The last actuator in a humanoid's wrist lies across the arm, and this bracket hangs the hand from it. Origin: on the actuator's axis, which runs along y; z points up the forearm.

- Actuator flange: face at y = 28, four M3 threads on an 18 mm circle (first at 45°).
- Hand: flat top at z = −57, on a 3 mm plate that this bracket clamps to the palm. The screws pass through the plate into four M3 threads, 6 mm long from z = −60 down, on a 31.5 mm circle round the z axis (first at 45°). Other tools must fit the same circle.
- The actuator's housing reaches 24 mm from the axis, and the hand swings 30° to each side of it.
- A 4 mm cable comes in from the front under that housing, at z = −29, and goes down into the hand at y = 5.
- 1 kg held 140 mm below the axis; 10 N m peak from either wrist axis.
- Left and right alike; 200 a year.

The hand hangs from one side only, so bending in the upright decides the section. It is 28 mm wide and 5 mm thick. Even the full 10 N m at its root gives 10,000 / (28 × 5² / 6) = 86 MPa, about a third of what 6061 stands.

I mill upright and foot from one block. A joint would sit just where the bending is highest.

The foot runs from z = −57 to −36. That leaves 12 mm under the actuator's housing, enough for the cable to cross and turn down through a 20 mm bore in the middle. The bore lies inside the screw circle, so a user's gripper can pass its cable the same way.

The M3 screws go in from above, through deep counterbores with 4 mm of metal under the heads. The outline is 48 mm wide and rounded in front. It is symmetrical about the hand's middle, so one bracket serves both arms.

CAD program (FreeCAD, mm):

```python
"""Hand bracket."""

import math
import FreeCAD as App
import Part
from FreeCAD import Vector

HAND_DROP = 60
CLEAR = {2: 2.4, 2.5: 2.9, 3: 3.4, 4: 4.5, 5: 5.5, 6: 6.6}  # ISO 273 medium
COUNTERBORE = {2: 4.4, 2.5: 5.2, 3: 6.2, 4: 7.5, 5: 9.5}
SERVO_OUT = 48
SERVO_HUB_PCD = 18
WRIST_HALF = 24
HAND_PCD = 31.5  # ISO 9409-1-31.5 circle, with M3
THUMB_PLATE_T = 3
CENTRE = [(0, 0)]


def spot(axis, point, along):
    """A point of the sketch across that axis, in space."""
    u, v = point
    return Vector(*{"x": (along, u, v), "y": (u, along, v), "z": (u, v, along)}[axis])


def polar(radius, angle):
    return radius * math.cos(math.radians(angle)), radius * math.sin(math.radians(angle))


def circle(pcd, count):
    return [polar(pcd / 2, 180 / count + k * 360 / count) for k in range(count)]


def flipped(points):
    return [(-u, *rest) for u, *rest in points]


def both(half):
    """A symmetric outline from its right half."""
    return half + flipped([p for p in half if p[0]])[::-1]


def outline(axis, corners, along):
    """A face across the axis through corners (u, v) or (u, v, corner radius)."""
    points, bends = [spot(axis, c[:2], along) for c in corners], []
    for k, (here, (_, _, *own)) in enumerate(zip(points, corners)):
        if not own:
            bends.append([here])
            continue
        r = own[0]
        back = (points[k - 1] - here).normalize()
        on = (points[(k + 1) % len(points)] - here).normalize()
        half_angle = back.getAngle(on) / 2
        tangent = r / math.tan(half_angle)
        middle = here + (back + on).normalize() * (r / math.sin(half_angle) - r)
        bends.append([here + back * tangent, middle, here + on * tangent])
    edges = []
    for k, bend in enumerate(bends):
        edges.append(Part.LineSegment(bends[k - 1][-1], bend[0]).toShape())
        if len(bend) == 3:
            edges.append(Part.Arc(*bend).toShape())
    return Part.Face(Part.Wire(edges))


def prism(axis, corners, a, b):
    """Extrudes an outline from a to b along the axis."""
    return outline(axis, corners, a).extrude(spot(axis, (0, 0), b - a))


def holes(axis, points, d, a, b):
    return [Part.makeCylinder(d / 2, b - a, spot(axis, p, a), spot(axis, (0, 0), 1)) for p in points]


def screw_holes(axis, points, size, far, seat, mouth):
    """Clearance holes from far to the head's seat, counterbored from there to the mouth."""
    return holes(axis, points, CLEAR[size], far, seat) + holes(axis, points, COUNTERBORE[size], seat, mouth)


face, foot = 4 - WRIST_HALF + SERVO_OUT, THUMB_PLATE_T - HAND_DROP

bracket = prism("z", both([(24, -24, 23), (24, 10, 14), (14, face - 4, 8.5), (14, face + 5)]), foot, -36)
bracket = bracket.fuse(prism("y", both([(14, -36), (14, 14, 13.5)]), face, face + 5)).removeSplitter()

cutters = holes("y", circle(SERVO_HUB_PCD, 4), CLEAR[3], face, face + 5)
cutters += screw_holes("z", circle(HAND_PCD, 4), 3, foot, foot + 4, -36)
cutters += holes("z", CENTRE, 20, foot, -36)
for cutter in cutters:
    bracket = bracket.cut(cutter)

result = bracket.removeSplitter()
Part.show(result)
```
